A sample drawer hangs from this carriage, which a lead screw drives along two rods. Datum: the screw's axis at the rear stop; x forward, y left, z up; drawer shut.

- Stops: fixed faces at x 0 and 152, met by the bush flanges. Travel 110 mm.
- Rods: 8 mm, y ±82, z 0. Plastic bushes 10 mm outside and 10 long, including a 1 mm flange; play 0.05 mm.
- Nut: 10.2 mm shank, 10 mm long; flange with four screws M3 on a 16 mm circle. It stands 5 mm ahead of its seat. The screw ends at x 138.
- Drawer: M4 threads at x 10 and 33, y ±61, in a deck at z −14. Vessels at x 177, front at x 223.
- Switch levers at z 11, behind at y −51.5, ahead at y −75.5: contacts adjustable by ±1 mm.

The nut pulls with 95 N; a hand presses the drawer's front with 20 N. Vessels may dip 0.3 mm from play. 1,000 a year.

Travel fixes the length: 152 − 110 leaves 42 mm, or 40 without the two flanges. Over 40 mm the bushes' play lets the vessels, 156 mm ahead of the middle, dip 0.05 x 156 / 40 = 0.2 mm.

The body is sawn from 6061-T6 flat bar, 184 x 28 x 40 mm, and milled. All bores along the rods are cut in one set-up, since bushes out of line would bind.

The middle is cut back to a 16 mm bridge between two arms. The nut sits on it and, with the drawer out, ends 6 mm short of the screw's end. On the carriage's front face it would run off. 

The hand loads the front bushes with 20 x 218 / 32 = 136 N, or 0.85 MPa on each.

A height of 28 mm puts the underside on the drawer's deck. Four 4.5 mm holes go right through for its screws. Two M3 threads take set screws as adjustable strikers.

The model, in FreeCAD:

```python
"""Carriage. Lies on its rear face: x is across the unit, y up, and z = 0 is at x 1 of the brief.

MOTOR_X, CARRIAGE_X, AXIS_Z, STRIKER_Z and the x of DRAWER_SCREWS count from the unit's own origin,
55 mm behind the brief's datum and 67 mm below it.
"""

from math import cos, radians, sin

import FreeCAD as App
import Part
from FreeCAD import Vector

M4_CLEAR = 4.5
AXIS_Z = 67
ROD_Y = 82
MOTOR_X = 43
BLOCK_T = 12
BLOCK_Y = 92
BUSH_D, BUSH_FLANGE = 10, 1
CARRIAGE_X, CARRIAGE_L, CARRIAGE_H, BRIDGE_L, ARM_Y = MOTOR_X + BLOCK_T + BUSH_FLANGE, 40, 28, 16, 54
NUT_BORE = 10.4
NUT_CIRCLE = 16
DRAWER_SCREWS = [(CARRIAGE_X + x, y) for x in (9, 32) for y in (-61, 61)]
SWITCH_Y = -45
STRIKER_ASIDE = 6.5
STRIKER_Z = 78
UP = Vector(0, 0, 1)
DOWN = Vector(0, 0, -1)
RIGHT = Vector(0, 1, 0)
THROUGH = 100


def holes(d, places, depth=None):
    """Cylinders that go in against the way each place faces; with no depth, through both ways."""
    if depth is None:
        return [Part.makeCylinder(d / 2, 2 * THROUGH, point + way * THROUGH, way * -1) for point, way in places]
    return [Part.makeCylinder(d / 2, depth, point, way * -1) for point, way in places]


NUT_SCREWS = [(NUT_CIRCLE / 2 * cos(radians(a)), NUT_CIRCLE / 2 * sin(radians(a))) for a in range(0, 360, 90)]
M3_DEEP = 8
STRIKERS = [
    (Vector(SWITCH_Y - STRIKER_ASIDE, STRIKER_Z - AXIS_Z, 0), DOWN),
    (Vector(STRIKER_ASIDE - ROD_Y, STRIKER_Z - AXIS_Z, CARRIAGE_L), UP),
]  # in the carriage

carriage = Part.makeBox(2 * BLOCK_Y, CARRIAGE_H, CARRIAGE_L, Vector(-BLOCK_Y, -CARRIAGE_H / 2, 0))
carriage = carriage.cut(Part.makeBox(2 * ARM_Y, CARRIAGE_H, CARRIAGE_L, Vector(-ARM_Y, -CARRIAGE_H / 2, BRIDGE_L)))

cutters = holes(BUSH_D, [(Vector(-ROD_Y, 0, 0), UP), (Vector(ROD_Y, 0, 0), UP)])
cutters += holes(NUT_BORE, [(Vector(0, 0, 0), UP)])
cutters += holes(3, [(Vector(y, z, BRIDGE_L), UP) for y, z in NUT_SCREWS] + STRIKERS, M3_DEEP)
cutters += holes(M4_CLEAR, [(Vector(y, 0, x - CARRIAGE_X), RIGHT) for x, y in DRAWER_SCREWS])
carriage = carriage.cut(cutters).removeSplitter()

result = carriage
Part.show(result)
```
